Wanted: the gear that swings a toy's tail, and lets the tail slip when a child forces it. Distances are to the left of the tail's flat face, along the tail's pin.
- Pin: steel, 3 mm; the gear turns freely on it.
- Tail: 12 radial notches in its face, 0.6 mm deep, flanks at 45°, from 3.6 to 6.4 mm radius. A spring presses the tail on with 25 N. It slips at about 0.18 N m.
- Gearbox: a fixed boss of 5.6 mm at 3.5 mm, which takes that thrust.
- Pinion: 12 teeth, module 0.6, profile shift +0.25, 13.5 mm from the pin, with teeth from -0.1 to 3.5 mm. There a 20.6 mm wheel on the same shaft starts, which reaches to 3.2 mm from the pin's axis.
- The pinion turns 152° one way and 118° the other. The tail must go 55° up and 43° down.
- 100,000 a year, greased.

55° from 152° asks for a ratio of 12:33, and 33 teeth also fit the 13.5 mm centre distance. The swing is 98° in all, or nine teeth. I keep 11 of them, a sector of 120°, since the rest of the rim would never meet the pinion. The slip torque limits the tooth force to 0.18/0.0099 = 18 N on a face 3 mm wide.

The sector grows out of a 13 mm disc, which backs the clutch. Six ridges with flanks of 45° stand on it, one for every second notch. They reach 0.55 mm into notches of 0.6, so the flanks carry the load and the tips stay clear.

On the far side a 5.6 mm boss, 0.4 mm high, rubs on the gearbox, and the teeth keep clear of the wall and, by 0.4 mm, of the wheel beside the pinion. The boss itself ends where that wheel starts, and clears its rim, at a radius of 2.8 mm against 3.2. The bore is 3.1 mm.

Acetal stands both the sliding of the ridges and the load on the teeth, and the whole gear is one moulding.

The model, in build123d:

```python
"""Tail gear. Z runs to the left along the pin, from the tail's middle; the tail's flat face lies at Z = 6.2.

The ridges are drawn at the level of a like clutch in the toy's legs, and then moved to the tail.
"""

from functools import cache
from math import acos, cos, degrees, pi, radians, sin, tan
from build123d import *

THIN_WALL = 1.5  # legs and tail
DRAFT = 0.6  # degrees, on bosses, ribs and wells
PAD = 30  # flats under the legs, from the middle
LEG_TRACK = 35.5  # from the middle to a leg's seam
LEG_GAP = 0.9
CLICK_R = (6.4, 9)
CLICK_DEPTH = 0.6
TAIL_HALF = 6.2
TAIL_PIN = 3
TAIL_CLICKS, TAIL_CLICK_R = 12, (3.8, 6.2)  # notches in the tail, and the radii where the gear's ridges start and end
MODULE, HEAVY_MODULE = 0.5, 0.6  # the heavy one for this gear and its pinion
BACKLASH = 0.06
SHIFT = 0.25  # of the profile: outward on pinions, inward on their wheels
WORM_WHEEL_TEETH = 28
WHEEL_TEETH = 40
HEAVY_TEETH = 33
SECTOR_TEETH = 11
POSTURE_WHEEL = (9.7, 14)
TAIL_GEAR_WIDTH = 3
LUG_D = 5.6


def polar(radius, angle):
    return Vector(radius * cos(radians(angle)), radius * sin(radians(angle)))


def post(at, d, z0, z1, draft=DRAFT):
    """A round post along Z that is d across at z0 and widens toward z1."""
    at, length = Vector(at), abs(z1 - z0)
    plane = Plane((at.X, at.Y, z0), (1, 0, 0), (0, 0, z1 - z0))
    if not draft:
        return Solid.make_cylinder(d / 2, length, plane)
    return Solid.make_cone(d / 2, d / 2 + length * tan(radians(draft)), length, plane)


def rib(corners, z0, z1, draft=DRAFT):
    """A prism along Z with these corners at z0, which widens toward z1."""
    foot = Wire.make_polygon([Vector(p) for p in corners])
    head = foot.offset_2d(abs(z1 - z0) * tan(radians(draft)), Kind.INTERSECTION) if draft else foot
    return Solid.make_loft([Pos(Z=z0) * foot, Pos(Z=z1) * head], ruled=True)


LEG_FLAT = LEG_TRACK - PAD - LEG_GAP  # from a leg's seam to its flat inner face
CLICK_SEAT = -LEG_FLAT + THIN_WALL + CLICK_DEPTH  # the notched face in a leg's inner shell
CLUTCH_FACE = CLICK_SEAT + 0.1


def clicks(count, depth, spare=0, radii=CLICK_R):
    """Radial ridges with flanks of 45 degrees, which reach this deep into the notched face."""
    apex, start, end = CLICK_SEAT - CLICK_DEPTH - 0.1, radii[0] - spare, radii[1] + spare
    corners = [(start, side * (z - apex), z) for side, z in ((1, CLUTCH_FACE), (1, CLICK_SEAT - depth), (-1, CLICK_SEAT - depth), (-1, CLUTCH_FACE))]
    ridge = Solid.extrude(Face(Wire.make_polygon(corners)), (end - start, 0, 0))
    return [Rot(Z=360 * k / count) * ridge for k in range(count)]


def tail_clicks(count, depth, spare=0):
    return [Pos(Z=TAIL_HALF - CLICK_SEAT) * ridge for ridge in clicks(count, depth, spare, TAIL_CLICK_R)]


TAIL_ROOM = HEAVY_MODULE * HEAVY_TEETH + 1.8


def gear_face(teeth, shift, module):
    """Involute teeth of 20 degrees, with parallel flanks under the base circle; the first points along X."""
    pitch = module * teeth / 2
    base, root, tip = pitch * cos(radians(20)), pitch + (shift - 1.2) * module, pitch + (shift + 0.9) * module
    thick = (pi / 2 + 2 * shift * tan(radians(20))) * module - BACKLASH

    def half_angle(radius):
        pressure = acos(min(base / radius, 1))
        return degrees(thick / (2 * pitch) + tan(radians(20)) - radians(20) - tan(pressure) + pressure)

    start = max(base, root + 0.15)
    radii, edges = (start, (start + tip) / 2, tip), []
    for k in range(teeth):
        middle, step = 360 * k / teeth, 360 / teeth
        rising, falling = ([polar(r, middle + way * half_angle(r)) for r in radii] for way in (-1, 1))
        foot = half_angle(start) * start / root
        edges += [Edge.make_line(polar(root, middle - foot), rising[0]), Edge.make_three_point_arc(*rising), Edge.make_line(rising[2], falling[2])]
        edges += [Edge.make_three_point_arc(*falling[::-1]), Edge.make_line(falling[0], polar(root, middle + foot))]
        edges += [Edge.make_line(polar(root, middle + foot), polar(root, middle + step - foot))]
    return Face(Wire(edges))


def gear(teeth, z0, z1, module=MODULE):
    shift = {WORM_WHEEL_TEETH: 0, WHEEL_TEETH: -SHIFT, HEAVY_TEETH: -SHIFT}.get(teeth, SHIFT)
    return Solid.extrude(Pos(Z=z0) * gear_face(teeth, shift, module), (0, 0, z1 - z0))


def bore(d, z0, z1, at=(0, 0), ends=(1, 1)):
    """A plain bore along Z, with a lead-in at each end."""
    way = 1 if z1 > z0 else -1
    hole = post(at, d, z0, z1, 0)
    for end, z, inward in zip(ends, (z0, z1), (way, -way)):
        if end:
            hole += post(at, d + 0.6, z, z + inward * 0.35, -45)
    return hole


@cache
def make_tail_gear():
    """A sector; its ridges lie in the notches of the tail."""
    start, half = TAIL_HALF + 0.1, 180 * SECTOR_TEETH / HEAVY_TEETH
    top = start + TAIL_GEAR_WIDTH
    with BuildPart() as sector:
        add(gear(HEAVY_TEETH, start, top, HEAVY_MODULE))
        add(rib([(0, 0), *(polar(TAIL_ROOM, a) for a in (-half, 0, half))], start, top, 0), mode=Mode.INTERSECT)
        add([post((0, 0), 2 * TAIL_CLICK_R[1] + 0.6, start, top, 0), post((0, 0), LUG_D, top, POSTURE_WHEEL[0], 0)])
        add(tail_clicks(TAIL_CLICKS // 2, CLICK_DEPTH - 0.05))
        add(bore(TAIL_PIN + 0.1, start, POSTURE_WHEEL[0]), mode=Mode.SUBTRACT)
    return sector.part


result = make_tail_gear()
```
